Behind the optical socket of a pluggable transceiver, dust and radiation must not pass between socket and metal shell. This part fills that gap. Centred on the port's axis, the socket's flange has a rear face 14.2 x 9.7, with an opening 9.87 wide and 2.66 high through its middle. The shell's groove is 14.9 x 10.35, and its rear wall stands 0.76 to 0.81 behind the flange. Two things pass through the middle: the ferrule retainer's prongs, 9.2 wide and 2.3 high, and the socket's tongues, 6.4 wide and 4.3 high. Flange and gasket slide into the groove together from above, past rear edges that slope back by 0.4 at the shells' seam. It must touch the shell electrically, at 0 to 70 °C, and 50,000 are used each year.

A gap that varies from 0.76 to 0.81 calls for something soft, and the shielding calls for something that conducts: metal-filled silicone sheet of a soft grade, Shore A 30, cut on a steel-rule die.

At 1.0 thick it is squeezed by 19 to 24%, enough to follow the cast wall. In the soft grade that pushes on the plastic flange with about 60 N; the common Shore A 65 would push with about 200 N. Beside the seam, the sloped edges leave it unsqueezed over about 1.2 of height, so leakage there has to be tested. The outline copies the flange, 14.2 x 9.7, so the flange backs it all over but for a strip of 0.24 at each side of the hole, where the flange's own opening is wider, and the groove leaves about 0.3 all round for it to bulge. The hole is 9.4 x 4.4, just clear of prongs and tongues, because every bit of opening lets radiation out. Corners of 0.5 suit a bent steel rule.

The part in CadQuery (millimetres):

```python
"""Port gasket."""

import cadquery as cq

PLAY = 0.05
PORT_H = 9.75
FRAME_H = PORT_H - PLAY
FLANGE_W = 14.2
GASKET_T, GASKET_R, GASKET_HOLE = 1.0, 0.5, (9.4, 4.4)


def across(y):
    """The plane across the module at y, seen from the front; its normal points forward."""
    return cq.Workplane("XZ", origin=(0, y, 0))


opening = across(0).rect(*GASKET_HOLE).extrude(-GASKET_T).edges("|Y").fillet(GASKET_R)
gasket = (
    across(0)
    .rect(FLANGE_W, FRAME_H)
    .extrude(-GASKET_T)
    .edges("|Y")
    .fillet(GASKET_R)
    .cut(opening)
)

result = gasket
```
